Small folded air bladders bend the joints of a robot hand. This fitting ties a bladder's end to the wall of a finger bone and lets air through.
- Bone side: a reamed 3 mm hole in a flat wall, at least 2.8 mm deep. Other fittings and feed tubes share the hole, so no more than 2 mm of it may be used.
- Bladder side: a soft cuff, 4.8 mm inside, that starts 0.3 mm from the wall. The first fold begins 2.1 to 2.25 mm from it.
- A thread binding, 2 mm wide, lies round the cuff against the wall and mustn't creep off.
- Air: 4 bar working, 6 bar proof. The bladder thrusts toward the wall with up to 40 N at proof.
- A worn bladder is replaced with the fitting left in place.

Forty-eight a year, indoors.

All surfaces are round about one axis, so it is turned from aluminium bar and tumbled, which takes off edges that could cut the cuff.

The stem is 2.9 mm across and 1.8 mm long, with a tapered lead, and is bedded in epoxy in the 3 mm hole. The thrust doesn't rest on the glue: a shoulder 4.9 mm across bears on the wall with 12 mm², or 3.4 MPa at 40 N.

The same 4.9 mm carries the cuff, stretched by 0.1 mm. The seat runs straight for 2.5 mm, room for the binding, and then rises to a 5.3 mm bead that keeps binding and cuff from sliding off. Beyond the bead it tapers to 4.3 mm, so a new cuff can be pushed on.

A 1.6 mm bore lets the air through and leaves 0.65 mm of wall in the stem.

The part in OpenSCAD (millimetres):

```openscad
// Through barb.

$fn = 96;

LEAD = 0.3;  // lead-in chamfer
SLIP = 0.1;  // play of a seat that is pushed or cemented in
STEM_D = 3;
STEM_L = 1.8;
BORE = 1.6;

// the folds of the outer bladder
LENGTH = 18;
COUNT = 6;
PITCH = 2.3;
VALLEY = 6.3;
GAP = 0.4;

BLADDER_T = 0.5;
SHEATH_T = 0.25;
CUFF_STRETCH = 0.1;  // of a bladder's end on its barb

cuff_bore = VALLEY - 2 * (BLADDER_T + SHEATH_T);
cuff_length = (LENGTH - COUNT * PITCH) / 2;

// A turned piece from its (x, radius) corners.
module turned(outside, bore) {
    corners = [
        [outside[0][0], bore / 2],
        each outside,
        [outside[len(outside) - 1][0], bore / 2]
    ];
    rotate([0, 90, 0])
        rotate_extrude()
            polygon([for (p = corners) [p[1], p[0]]]);
}

// A stem that slips into a hole of that size, and stands back from its shoulder at x = 0.
function stem(d, length) =
    let (r = (d - SLIP) / 2)
    [[-length, r - 0.2], [LEAD - length, r], [0, r]];

// From the shoulder at x = 0: the seat for a cuff, and the bead that keeps its binding on.
function spigot() =
    let (r = (cuff_bore + CUFF_STRETCH) / 2, x = cuff_length + GAP / 2 + BLADDER_T)
    [[0, r], [x - 0.3, r], [x, r + 0.2], [x + 0.3, r + 0.2], [x + 0.8, r - 0.3]];

turned(concat(stem(STEM_D, STEM_L), spigot()), BORE);
```
